Four optical modules side by side, each 22.58 x 13 mm, slide into a shielded cage on a circuit board, and this part closes the cage's underside and is what they slide on, each pressed down with about 20 N. Lengths are from the cage's mouth: the shell's side walls stand on the board 92.57 mm apart, 0.35 mm thick, with notches in their lower edges, 3.1 mm long and 0.35 mm high, centred at 6 and 56 mm; three partitions, at the centre line and 23.23 mm to each side, stand on this part and send pins of 0.92 x 0.35 mm down into the board at 11, 37 and 63 mm. The roof's inner face is 13.65 mm above the board, the ports must be 13.3 mm high, and the connector begins at 71 mm; 72,000 are needed a year in cooled computer rooms.

Between a roof at 13.65 mm and a port of 13.3 mm there is room for 0.35 mm of sheet, lying flat on the board. The board takes the 20 N from each module, so the floor needs no stiffness of its own. It does need a hard, clean surface for sliding, and I choose half-hard stainless 304. At 72,000 a year it is pierced and trimmed in a progressive die, with no bends.

The plate is 92.37 mm wide and 68 mm long, so it ends 3 mm before the connector. Between the shell's walls, which stand 92.57 mm apart, it has 0.1 mm of play on each side. A plate of the full 92.57 mm would have none, and if cut slightly wide it would push the walls out or bulge up into the ports. Two tabs on each side, 3 mm long and 93.27 mm across their tips, reach 0.35 mm into the shell's notches. Once the shell is pressed on the board, the notches hold the floor down and in place, and it needs no fastener.

Nine slots of 0.45 x 1.02 mm let the partitions' pins through, with 0.05 mm of play all round.

The model, in CadQuery:

```python
"""Cage floor. The cage's mouth is at y = -1, and the board's face at z = 0."""

import cadquery as cq

PORT_W = 22.88
PORT_PITCH = 23.23
CAGE_T = round(PORT_PITCH - PORT_W, 2)
MOUTH = -1
PORT_STOP = 67
PIN_YS = (10, 36, 62)
PIN_W = 0.92
TAB_YS, TAB_W = (8, 58), 3
WALL_PLAY = 0.1  # on each side, between plate and shell


def cage_width(ports):
    return ports * PORT_PITCH + CAGE_T


def wall_xs(ports):
    return [PORT_PITCH * (i - ports / 2) for i in range(ports + 1)]


ports = 4

floor = (
    cq.Workplane("XY")
    .center(0, (MOUTH + PORT_STOP) / 2)
    .rect(cage_width(ports) - 2 * (CAGE_T + WALL_PLAY), PORT_STOP - MOUTH)
    .extrude(CAGE_T)
)

tabs = (
    cq.Workplane("XY")
    .pushPoints([(0, y - 3) for y in TAB_YS])
    .rect(cage_width(ports), TAB_W)
    .extrude(CAGE_T)
)

pin_slots = (
    cq.Workplane("XY")
    .pushPoints([(x, y) for x in wall_xs(ports)[1:-1] for y in PIN_YS])
    .rect(0.45, PIN_W + 0.1)
    .extrude(CAGE_T)
)

result = floor.union(tabs).cut(pin_slots)
```
